This is the tilting table of a small telescope's head. Datum: the tilt axis, x forward, y sideways, z up, table level.

- Straddles a 30 mm drum, 32 mm wide over its washers, with a central disc 3 mm thick and 22.5 mm in radius. The disc is only a sector, from 10° below forward, over the top, to 121°, which leaves the drum bare for the handle's shoe. An M5 bolt with a 5.6 mm knurled neck clamps it with 280 N. A 2.9 mm tapping screw, the keeper, in the same cheek as the neck at x 6, z 9.2, reaches into a recess in the drum's end and holds the table on while the bolt is out.
- Telescope's sole: 38 mm wide, x -5 to 85, at z 19.5, with a slot for the disc, 4.4 mm wide and 3.3 mm deep, back from x 12.5; 4 mm dowel, 2.2 mm long, at x 1, y 10.
- 1/4 inch screw at x 65, its knob seating at z 4; an 11 mm clip on it must sink below the sole.
- M6 handle rod, rearward and 18° below level, in a standard nut 25.4 mm out. It pushes a 6.15 mm shoe on the drum; reaction 950 N, at worst 1,900 N.
- M4 lock screw at x 15.1, z 14.6 pushes a 4.2 mm square shoe on the disc.
- Tilts 20° down to 70° up. The support's neck, whose front runs from x 27, z -7 to x 10.3, z 8.7, is the lower stop. The upper stop is a flat on the support, which meets the underside of the handle's boss.
- 100,000 yearly.

The handle's thrust decides the material: 950 N pushing the nut out of the back calls for glass-filled nylon, PA6-GF30. It is moulded with a core for the inside and a slide for each cheek.

The cheeks are 3 mm thick and the deck 2.5 mm. A thin back alone would bend outward under the nut, so four ribs, 2.6 mm thick, and an inner wall tie it to the cheeks. The handle's hole is drilled through the middle ribs, which then guide the shoe. The ribs may show slight sink outside.

Both nuts drop into slots and are staked with heat, so neither can fall out. A square passage keeps the lock's shoe from turning, and a rib behind the disc backs it up. The deck is slotted where the disc stands through it. A 5.5 mm deep well takes the screw's clip. A cross rib at x 24 to 27 is cut to the neck's slope and meets it at 20° down.

CAD program (FreeCAD, mm):

```python
"""Platform."""

import FreeCAD as App
import Part
from FreeCAD import Vector
from math import cos, radians, sin, sqrt, tan

DRAFT, WALL = 0.6, 2.2
PLAY, KNURL_PRESS = 0.2, 0.06  # on the diameter: slip fits and cemented seats, and plastic pressed on a knurl
PILOT = 2.3  # for 2.9 tapping screws
NUTS = {3: (5.5, 2.4), 4: (7, 3.2), 5: (8, 4.7), 6: (10, 5.2)}  # ISO 4032: across flats and height
TILT_RANGE = (-20, 70)
WEB = 3
NECK_SLOPE = ((27, -7), (10.3, 8.7))  # the neck's front face, from the tilt axis with the tube level
DRUM_R = 15
BACK_X = -21
HEAD_W, CHEEK_R, CHEEK_T, DECK_Z, DECK_T, DECK_END, SKIRT_Z = 38, 25, 3, 19.5, 2.5, 86, 5.3
TILT_BOLT = 5
TILT_NECK = 5.6
LOCK_SHOE = 4.2
LOCK_R, LOCK_ANGLE, KEEPER_R, KEEPER_ANGLE = 21, 44, 11, 57
MOUNT_X = 65
MOUNT_SEAT = 4
MOUNT_THREAD = 6.35
CLIP_D = 11
CLIP_WELL = 5.5
DOWEL_D = 4
DOWEL_AT = (1, 10)
HANDLE_DROP, HANDLE_BOSS, HANDLE_NUT, BOSS_H, BOSS_W, BOSS_DRAFT = 18, 34, 25.4, 17, 18.4, 2.5
BACK_RIBS, BACK_RIB_T, BACK_RIB_DROP = (3.1, 8), 2.6, 14.5  # behind the handle's boss
ROD_D = 6
LOCK_BOLT = (4, 25, 7, 2.8, 8.5)


def lean(depth, angle=DRAFT):
    return depth * tan(radians(angle))


def polar(r, angle):
    return r * cos(radians(angle)), r * sin(radians(angle))


def back(r, z):
    return -sqrt(r * r - z * z), z


def nut_slot(d, mouth):
    """A slot along +x for a hexagon nut; two lugs are staked over the nut's corners."""
    half = NUTS[d][0] / 2 + 0.05
    r = half / cos(radians(30))
    lug = [(r / 2 + 1.4, half), (r / 2 + 1.4, half - 0.8), (r / 2 + lean(0.8, 30), half - 0.8), (r / 2, half)]
    side = [(mouth, half + lean(mouth - lug[0][0])), *lug, (1.2 - r, half), (-r, half - 1.2)]
    return [*side, *((x, -y) for x, y in reversed(side))]


def polygon(corners):
    return Part.Face(Part.makePolygon([*corners, corners[0]]))


def across(points, mid=None):
    """A block over the head's whole width from its outline in XZ; mid bends the first side to an arc."""
    corners = [Vector(x, -HEAD_W / 2, z) for x, z in points]
    edges = [Part.LineSegment(a, b).toShape() for a, b in zip(corners, corners[1:] + corners[:1])]
    if mid:
        edges[0] = Part.Arc(corners[0], Vector(mid[0], -HEAD_W / 2, mid[1]), corners[1]).toShape()
    return Part.Face(Part.Wire(edges)).extrude(Vector(0, HEAD_W, 0))


def frustum(base, top):
    """A solid between two parallel polygons."""
    faces = [polygon(base[::-1]), polygon(top)]
    for i in range(len(base)):
        faces.append(polygon([base[i - 1], base[i], top[i], top[i - 1]]))
    return Part.Solid(Part.Shell(faces))


def tapered(length, width, height, taper=DRAFT):
    """A drafted block, centred on the origin, that narrows from z = 0 to height."""
    inset = lean(abs(height), taper)
    signs = ((-1, -1), (1, -1), (1, 1), (-1, 1))
    return frustum(
        [Vector(i * length / 2, j * width / 2, 0) for i, j in signs],
        [Vector(i * (length / 2 - inset), j * (width / 2 - inset), height) for i, j in signs],
    )


def hung(x0, x1, width, depth, taper=DRAFT, y=0, z=DECK_Z - DECK_T):
    """A drafted block that hangs from height z, by default from the deck's underside."""
    return tapered(x1 - x0, width, -depth, taper).translated(Vector((x0 + x1) / 2, y, z))


def peg(d, length, z, way=1):
    """A drafted peg on the mount's axis, up or down from height z."""
    return Part.makeCone(d / 2, d / 2 - lean(length), length, Vector(MOUNT_X, 0, z), Vector(0, 0, way))


HANDLE_POCKET = NUTS[ROD_D][1] + 0.1  # for the handle's nut
CHEEK_HOLES = ((TILT_NECK - KNURL_PRESS, (0, 0)), (PILOT, polar(KEEPER_R, KEEPER_ANGLE)))  # diameter and place: the bolt's neck and the keeper screw

half, inside, under = HEAD_W / 2, CHEEK_R - WALL, DECK_Z - DECK_T
h, w = BOSS_H / 2, BOSS_W / 2
handle = App.Placement(Vector(), App.Rotation(Vector(0, 1, 0), -90 - HANDLE_DROP))  # its z runs out along the rod
rod_way = handle.multVec(Vector(0, 0, 1))
lock = polar(LOCK_R, LOCK_ANGLE)

p = across(
    [
        back(CHEEK_R, DECK_Z),
        polar(CHEEK_R, 240),
        (20, -12.5),
        (30.5, SKIRT_Z),
        (DECK_END, SKIRT_Z),
        (DECK_END - 0.5, DECK_Z),
    ],
    mid=(-CHEEK_R, 0),
)

knee = BACK_X, sqrt(inside ** 2 - BACK_X ** 2)
cavity = across(
    [
        back(inside, under),
        knee,
        (BACK_X - 0.4, -11),
        (-30, -11),
        (-30, -30),
        (DECK_END - 1.5, -30),
        (DECK_END - 2.9, under),
    ],
    mid=polar(inside, 143),
)
between_cheeks = tapered(180, HEAD_W - 2 * CHEEK_T + 2 * lean(30), 50).translated(Vector(30, 0, -30))
p = p.cut(cavity.common(between_cheeks))

# leads the cheeks over the friction washers
flare = 2 * lean(14, 5)
lead = tapered(12 + flare, HEAD_W - 2 * CHEEK_T + 2 * lean(8) + flare, 14, 5)
p = p.cut(lead.translated(Vector(0, 0, -9 - 14)))

# four ribs and an inner wall carry the handle's thrust to the cheeks; the middle ribs guide its shoe
root, face, span = BACK_X - 2, -DRUM_R - 0.4, half - 1 - BACK_RIBS[1]
ribs = []
for way in (1, -1):
    for y in BACK_RIBS:
        ribs.append(hung(root, face, BACK_RIB_T, under + BACK_RIB_DROP, 0.5, way * y))
    ribs.append(hung(face - BACK_RIB_T, face, span, under + BACK_RIB_DROP, 0.5, way * (BACK_RIBS[1] + span / 2)))
rib_side = across(
    [(root, -BACK_RIB_DROP), (face, 2 - BACK_RIB_DROP), (face, under), back(CHEEK_R - 1, under), back(CHEEK_R - 1, 7)]
)
for rib in ribs:
    p = p.fuse(rib.common(rib_side))


# boss for the handle
def boss_outline(z, grow=0):
    """The boss's corners at z along the rod, with every side moved out by grow."""
    a, b, c = h + grow, w + grow, 3 + grow * (2 - sqrt(2))
    points = [(a, -b), (a, b), (c - a, b), (-a, b - c), (-a, c - b), (c - a, -b)]
    return [handle.multVec(Vector(x, y, z)) for x, y in points]


boss = frustum(boss_outline(HANDLE_BOSS - 14, lean(14, BOSS_DRAFT)), boss_outline(HANDLE_BOSS))
behind = across([(-60, -40), (BACK_X - 0.5 - lean(40), -40), (BACK_X - 0.5 + lean(40), 40), (-60, 40)])
p = p.fuse(boss.common(behind))
p = p.cut(Part.makeCylinder((ROD_D + 0.3) / 2, HANDLE_BOSS, Vector(), rod_way))
handle_slot = [handle.multVec(Vector(-y, x, HANDLE_NUT - 0.1)) for x, y in nut_slot(ROD_D, BOSS_W / 2 + 1)]
p = p.cut(polygon(handle_slot).extrude(rod_way * HANDLE_POCKET))

p = p.fuse(peg(12, under - MOUNT_SEAT, under, -1))
p = p.fuse(peg(CLIP_D + 4.4, CLIP_WELL, under, -1))
for x in (36, MOUNT_X):  # ribs
    p = p.fuse(hung(x - 0.9, x + 0.9, HEAD_W - 4, 10))
p = p.cut(peg(MOUNT_THREAD + 0.6, DECK_Z - MOUNT_SEAT, MOUNT_SEAT))
p = p.cut(peg(CLIP_D + 0.6, CLIP_WELL, DECK_Z, -1))  # the screw's retainer sinks in here when the tube is off
p = p.cut(Part.makeCylinder((DOWEL_D + 0.1) / 2, DECK_T, Vector(*DOWEL_AT, under)))

# holds the tilt lock's nut and shoe
holder = (
    hung(lock[0] - 5.4, lock[0] + 5.6, 7.4, under - lock[1] + 5.5, 1, CHEEK_T - half + 1.7)
    .fuse(hung(lock[0] - 4.2, lock[0] + 4.2, 10, under - lock[1] + 4.2, 1, -WEB / 2 - 5.8))
    .cut(Part.makeCylinder(DRUM_R + 0.5, HEAD_W, Vector(), Vector(0, -1, 0)))
)
p = p.fuse(holder)

# passes the tilt lock's screw, and keeps its shoe from turning
way_l = (HEAD_W - WEB) / 2
way_w = LOCK_SHOE + 0.1 + 2 * lean(way_l, 0.5)
shoe_way = tapered(way_w, way_w, way_l, 0.5).rotated(Vector(), Vector(1, 0, 0), -90)
p = p.cut(shoe_way.translated(Vector(lock[0], -half, lock[1])))
lock_slot = [Vector(lock[0] + y, CHEEK_T - half, lock[1] + x) for x, y in nut_slot(LOCK_BOLT[0], 6)]
p = p.cut(polygon(lock_slot).extrude(Vector(0, NUTS[4][1] + PLAY, 0)))
p = p.cut(hung(-15.2, 16, WEB + 1.4, 3, 1, z=DECK_Z))  # passes the sector
p = p.fuse(hung(lock[0] - 1.6, lock[0] + 1.6, 16, under - lock[1] + 3, y=WEB / 2 + PLAY + 8))  # backs the sector against the tilt lock

# this rib meets the pan body's neck and stops the tilt downward
neck = across([*NECK_SLOPE, (0, -30)]).rotated(Vector(), Vector(0, 1, 0), TILT_RANGE[0])
p = p.fuse(hung(24, 27, HEAD_W - 4, 15).cut(neck))

p = p.cut(Part.makeCylinder((TILT_BOLT + PLAY) / 2, HEAD_W, Vector(0, -half, 0), Vector(0, 1, 0)))
for d, (x, z) in CHEEK_HOLES:
    p = p.cut(Part.makeCylinder(d / 2, CHEEK_T + 1, Vector(x, -half, z), Vector(0, 1, 0)))

result = p.removeSplitter()
Part.show(result)
```
